- The face that users bolt their tools to, at the end of a 165 kg robot arm.
- Datum: the roll reducer's output face, 100 mm across.
- Output: eight M10 threads on 60 mm, and a reamed hole for a 6 mm clocking pin at 41 mm radius, 22.5°.
- The reducer's case lies behind, with screw heads on a 134 mm circle that end 6 mm behind the datum. They stand still while the flange turns.
- Tool side, to ISO 9409-1: six M10 threads on 125 mm, an 80 mm recess, a 10 mm dowel at 30°.
- The tool face may lie up to 30 mm ahead of the datum.
- A 6 mm gauge pin marks zero from the side, at 330° and 18.5 mm ahead of the datum, in line with the gauge's other hole in the fixed housing.
- Loads: 1,620 N at 200 mm from the tool face; 1.3 kN m peak torque.
- Splashes, frequent tool changes; 400 a year.

Tools come and go here, so the threads should be in strong steel: 42CrMo4, turned from a sawn disc and nickel-plated, since paint would spoil the fits.

The disc is 146 mm across and its tool face lies 25 mm ahead of the output. A 4 mm recess at the back centres it on the reducer. The rim is thus 29 mm thick, enough for 20 mm of M10 thread in blind holes, and still passes 2 mm clear of the fixed screw heads.

The eight output screws are sunk in the 80 mm recess, so the tool face stays free. They must be class 12.9: friction then holds 8 x 47 kN x 0.15 x 30 mm = 1.7 kN m, above the 1.3 kN m peak. The clocking pin is pressed into the back, and the gauge's hole is reamed in the rim. A shallow groove runs round the edge.

CAD program (FreeCAD, mm):

```python
"""Tool flange. z runs along the roll axis from the wrist centre: the datum, the reducer's output face, is at z = 182, and the tool face looks to +z."""

import math
import FreeCAD as App
import Part
from FreeCAD import Vector

FLANGE_AT = 207  # wrist centre to the tool face
Z = Vector(0, 0, 1)
LEAD = 0.5  # lead-in chamfer
PITCH, CLEAR = 1.5, 11  # M10
SINK = 18  # counterbores
POINT = math.tan(math.radians(31)) / 2  # a drill's point, in diameters


def polar(r, angle, z):
    return Vector(r * math.cos(math.radians(angle)), r * math.sin(math.radians(angle)), z)


def circle_of(d, count, z, first=0):
    return [polar(d / 2, first + 360 * k / count, z) for k in range(count)]


def tube(outer, inner, z0, z1):
    """A ring, or a rod if inner is 0."""
    rod = Part.makeCylinder(outer / 2, z1 - z0, Vector(0, 0, z0))
    return rod.cut(Part.makeCylinder(inner / 2, z1 - z0, Vector(0, 0, z0))) if inner else rod


def rims(shape, d, *levels):
    """The circular edges of a diameter about z, at the given heights."""
    return [
        e for e in shape.Edges
        if isinstance(e.Curve, Part.Circle)
        and abs(e.Curve.Radius - d / 2) < 1e-4
        and any(abs(e.Curve.Center.z - z) < 1e-4 for z in levels)
    ]


def drilled(spots, way, d, depth, sink=None):
    """Tools for plain holes; sink is a counterbore's diameter and depth."""
    tools = []
    for spot in spots:
        tool = Part.makeCylinder(d / 2, depth, spot, way)
        tool = tool.fuse(Part.makeCone(d / 2, 0, POINT * d, spot + way * depth, way))
        if sink:
            tool = tool.fuse(Part.makeCylinder(sink[0] / 2, sink[1], spot, way))
        tools.append(tool)
    return tools


def tapped(spots, way, size, thread, depth):
    """Tools for tapped holes; threads are plain, at their major diameter."""
    return drilled(spots, way, size - PITCH, depth, (size, thread))


DOWEL_SET = 9
RECESS = 4  # of a link, over a reducer's output

J6_FACE = 150
J6_ZERO = 330
J6_OUT, J6_OUT_D = J6_FACE + 32, 100
FLANGE_D, FLANGE_RECESS = 146, 80  # holes, dowel and recess are those of ISO 9409-1-125-6-M10

FLANGE_HOLES = dict(
    output=drilled(circle_of(60, 8, FLANGE_AT - 6), -Z, CLEAR, 20, (SINK, 11)),
    tool=tapped(circle_of(125, 6, FLANGE_AT), -Z, 10, 20, 24),
    dowel=drilled([polar(62.5, 30, FLANGE_AT)], -Z, 10, 12),
)
# zero is one of two, a joint's either side, that take the pins of the mastering gauge when the joint stands at zero
FLANGE_JIG_HOLES = dict(
    output_dowel=drilled([polar(41, 22.5, J6_OUT)], Z, 6, DOWEL_SET + 1),
    zero=drilled([polar(FLANGE_D / 2, J6_ZERO, FLANGE_AT - 6.5)], polar(-1, J6_ZERO, 0), 6, 9),
)

# the turned body, with a recess in either face
flange = tube(FLANGE_D, 0, J6_OUT - RECESS, FLANGE_AT)
flange = flange.cut(tube(J6_OUT_D, 0, J6_OUT - RECESS, J6_OUT))
flange = flange.cut(tube(FLANGE_RECESS, 0, FLANGE_AT - 6, FLANGE_AT))
flange = flange.makeChamfer(1, rims(flange, FLANGE_D, J6_OUT - RECESS, FLANGE_AT))
flange = flange.makeChamfer(LEAD, rims(flange, J6_OUT_D, J6_OUT - RECESS) + rims(flange, FLANGE_RECESS, FLANGE_AT))

# groove
flange = flange.cut(tube(FLANGE_D + 6, FLANGE_D - 4, FLANGE_AT - 16, FLANGE_AT - 13))

for tools in [*FLANGE_HOLES.values(), *FLANGE_JIG_HOLES.values()]:
    for tool in tools:
        flange = flange.cut(tool)

result = flange.removeSplitter()
Part.show(result)
```
